This thin output gear of a strain wave reducer passes 167 N m at peak while a 61.3 mm flexible bearing, 9 mm wide, bends it oval by 0.23 mm each way, 1.4 thousand million times. Forward from the outer bearing ring's rear face, the flexible bearing is centred at 27.2 mm, a fixed gear of 242 teeth, module 0.2625, spans 19.7 to 32.7 mm, and an inner ring of 67 mm bore begins at 4 mm; the outer ring has a 94 mm H5 recess 3.75 mm deep with a 1 mm O-ring, twelve M4 holes on a 102 mm circle and four M3 threads on a 100 mm circle, each midway between two of those holes, for button screws with heads 1.65 mm high. The driven link clamps flat from behind, its 110 mm recess reaching over to the outer ring; we need 3,000 a year at 120 to 1, and our finest hob is module 0.3.

A difference of two teeth gives 120 to 1 with 240 teeth. Torque must leave on the 102 mm circle, so the gear is a hat with its brim there.

The wall has to bend easily yet carry shear: 0.35 mm in the tube and 0.3 mm in the diaphragm. At the bend, peak torque gives 167,000 / (2π × 31.6² × 0.31) = 86 MPa. The bend has a radius of at least 2 mm and is tumbled, since fatigue would start there.

The material is 42CrMo4, forged and tempered, then turned. Module 0.2625 is too fine for the hob, so five short ring broaches cut the teeth. The tube's 62 mm outside lies below the roots, which lets them run out.

The 94 mm pilot is 3 mm high and squeezes the O-ring to 0.75 mm. The brim is 109.6 mm across, so the link's recess passes over it. Counterbores 1.8 mm deep sink the screw heads.

The model, in CadQuery:

```python
"""Flexspline. Z runs forward from the brim's rear face, which lies 3.3 mm behind the outer ring's rear face."""

import math
import cadquery as cq

UNIT_D = 110
OUTER_PCD, OUTER_HOLES = 102, 12
OUTER_HOLE_ANGLE = 180 / OUTER_HOLES  # +X lies midway between two bolt holes
M4_CLEAR = 4.5
M3_CLEAR = 3.4
EDGE = 0.3  # edge break
FLEX_TEETH = 240
PITCH_D = 63  # of the flexspline
FLANK_ANGLE, FLANK_L, FACE_R, FACE_SWEEP = 9, 0.09, 0.25, 40
BLANK_OVER = 0.22  # the blanks stand so far over the pitch line; the tips are cut with the flanks
FLEX_BLANK_D = PITCH_D + 2 * BLANK_OVER
RIM_D = UNIT_D - 0.4  # the driven link's recess passes over it to the outer ring's register
RIM_T, RIM_BORE = 3.3, 90
RIM_PILOT_D, RIM_PILOT_H = 94, 3  # H5/h5 in the outer ring, 0 to 0.03 of play
DIAPHRAGM_Z = RIM_T + RIM_PILOT_H
DIAPHRAGM_T, TUBE_T = 0.3, 0.35  # thin, so that the wave bends them with about 150 MPa
BEND_R, RIM_FILLET = 2, 1.5
FLEX_BORE = 61.3
FLEX_L = 35.5
TEETH_W, TEETH_RAMP = 10, 2.5
RIM_SCREWS, RIM_SCREW_PCD, RIM_SCREW_ANGLE = 4, 100, 30
RIM_CBORE_D, RIM_CBORE_DEPTH = 6.5, 1.8


def polar(radius, degrees):
    return radius * math.cos(math.radians(degrees)), radius * math.sin(math.radians(degrees))


def flex_teeth():
    """The closed outline of the flexspline's teeth, which point outward; the first stands on +X."""
    pitch_point = cq.Vector(*polar(PITCH_D / 2, -90 / FLEX_TEETH))
    foot = pitch_point - cq.Vector(*polar(FLANK_L, FLANK_ANGLE))
    face_centre = pitch_point + cq.Vector(*polar(FACE_R, FLANK_ANGLE + 90))
    crest = face_centre + cq.Vector(*polar(FACE_R, FLANK_ANGLE + FACE_SWEEP - 90))
    next_foot = polar(foot.Length, math.degrees(math.atan2(foot.y, foot.x)) + 360 / FLEX_TEETH)
    tooth = (
        cq.Workplane("XY")
        .moveTo(foot.x, foot.y)
        .lineTo(pitch_point.x, pitch_point.y)
        .tangentArcPoint((crest.x, crest.y), relative=False)
        .tangentArcPoint((crest.x, -crest.y), relative=False)
        .tangentArcPoint((pitch_point.x, -pitch_point.y), relative=False)
        .lineTo(foot.x, -foot.y)
        .tangentArcPoint(next_foot, relative=False)
        .wire()
    )
    edges = tooth.edges().vals()
    return cq.Wire.assembleEdges(
        [
            edge.rotate(cq.Vector(0, 0, 0), cq.Vector(0, 0, 1), 360 * k / FLEX_TEETH)
            for k in range(FLEX_TEETH)
            for edge in edges
        ]
    )


# Round, as it leaves the machines: in the unit the wave generator springs its toothed end into an oval
bore, tube, tip = FLEX_BORE / 2, FLEX_BORE / 2 + TUBE_T, FLEX_BLANK_D / 2
pilot, top = RIM_PILOT_D / 2, DIAPHRAGM_Z
under, band = top - DIAPHRAGM_T, FLEX_L - TEETH_W
rim, rim_bore = RIM_D / 2, RIM_BORE / 2
outer_bend = BEND_R + TUBE_T

flex = (
    cq.Workplane("XZ")
    .moveTo(rim_bore + EDGE, 0)
    .lineTo(rim - EDGE, 0)
    .lineTo(rim, EDGE)
    .lineTo(rim, RIM_T - EDGE)
    .lineTo(rim - EDGE, RIM_T)
    .lineTo(pilot, RIM_T)
    .lineTo(pilot, top - EDGE)
    .lineTo(pilot - EDGE, top)
    .lineTo(tube + BEND_R, top)
    .tangentArcPoint((tube, top + BEND_R), relative=False)
    .lineTo(tube, band - TEETH_RAMP)
    .lineTo(tip, band)
    .lineTo(tip, FLEX_L - EDGE)
    .lineTo(tip - EDGE, FLEX_L)
    .lineTo(bore + EDGE, FLEX_L)
    .lineTo(bore, FLEX_L - EDGE)
    .lineTo(bore, under + outer_bend)
    .tangentArcPoint((bore + outer_bend, under), relative=False)
    .lineTo(rim_bore - RIM_FILLET, under)
    .tangentArcPoint((rim_bore, under - RIM_FILLET), relative=False)
    .lineTo(rim_bore, EDGE)
    .close()
    .revolve(360, (0, 0, 0), (0, 1, 0))
)

# drilled from the rear, where the angles run the other way
rear = cq.Workplane(cq.Plane(origin=(0, 0, 0), xDir=(1, 0, 0), normal=(0, 0, -1)))
flex = (
    flex.copyWorkplane(rear)
    .polarArray(OUTER_PCD / 2, -OUTER_HOLE_ANGLE, 360, OUTER_HOLES)
    .hole(M4_CLEAR)
)
flex = (
    flex.copyWorkplane(rear)
    .polarArray(RIM_SCREW_PCD / 2, -RIM_SCREW_ANGLE, 360, RIM_SCREWS)
    .cboreHole(M3_CLEAR, RIM_CBORE_D, RIM_CBORE_DEPTH)
)

# cut straight by five short ring broaches, as the shop has no hob under module 0.3
broach = cq.Solid.extrudeLinear(
    cq.Wire.makeCircle(tip + 1, cq.Vector(0, 0, 0), cq.Vector(0, 0, 1)),
    [flex_teeth()],
    cq.Vector(0, 0, TEETH_RAMP + TEETH_W),
)
flex = flex.cut(cq.Workplane(obj=broach).translate((0, 0, band - TEETH_RAMP)))

result = flex
```
